Each end of an exhibit bench stands on a welded steel trestle. This part is the trestle's foot: it ties the two legs together at the floor and anchors the bench.
- The legs are upright flats, 45 mm wide and 8 mm thick. Their inner faces are 370 mm apart, and their lower ends stand on the floor.
- The part lies on the floor between them and is welded to both.
- The floor takes M10 anchors, set from above. A cross rail 284 mm above the part limits the room for tools.
- Up to 1.3 kN comes down on one trestle.
- Indoors, under loose, possibly damp dressing.
- Six a year.

The legs are 45 x 8 flat, so I cut this part from the same mild steel bar. Equal widths give a straight weld across each end, and equal thicknesses heat evenly. The bar is sawn square to 370 mm, drilled, and painted with the finished trestle against damp.

It lies flat on the floor along its whole length, and the legs take the load straight down at its ends, so it hardly bends.

Two 11 mm holes clear the M10 anchors and leave 17 mm of steel at each side. They sit 50 mm in from the ends. That keeps a socket clear of the legs and still sets the anchors 270 mm apart, which gives them a long base against tipping.

The model, in FreeCAD:

```python
"""Bench sole."""

import FreeCAD as App
import Part
from FreeCAD import Vector

CLEAR = {2: 2.4, 3: 3.4, 4: 4.5, 5: 5.5, 6: 6.6, 8: 9, 10: 11}  # ISO 273 clearance holes
TIMBER_WIDTH = 182
TIMBER_GAP = 6
BENCH_FRONT = -210
BENCH_BACK = BENCH_FRONT + 2 * TIMBER_WIDTH + TIMBER_GAP
FLAT_WIDTH, FLAT = 45, 8  # steel flat of the trestles
SOLE_ANCHORS = [(0, BENCH_FRONT + 50), (0, BENCH_BACK - 50)]  # M10 floor anchors


def make_bench_bearer():
    return Part.makeBox(FLAT_WIDTH, BENCH_BACK - BENCH_FRONT, FLAT, Vector(-FLAT_WIDTH / 2, BENCH_FRONT, 0))


sole = make_bench_bearer()
for x, y in SOLE_ANCHORS:
    sole = sole.cut(Part.makeCylinder(CLEAR[10] / 2, FLAT + 2, Vector(x, y, -1)))

result = sole
Part.show(result)
```
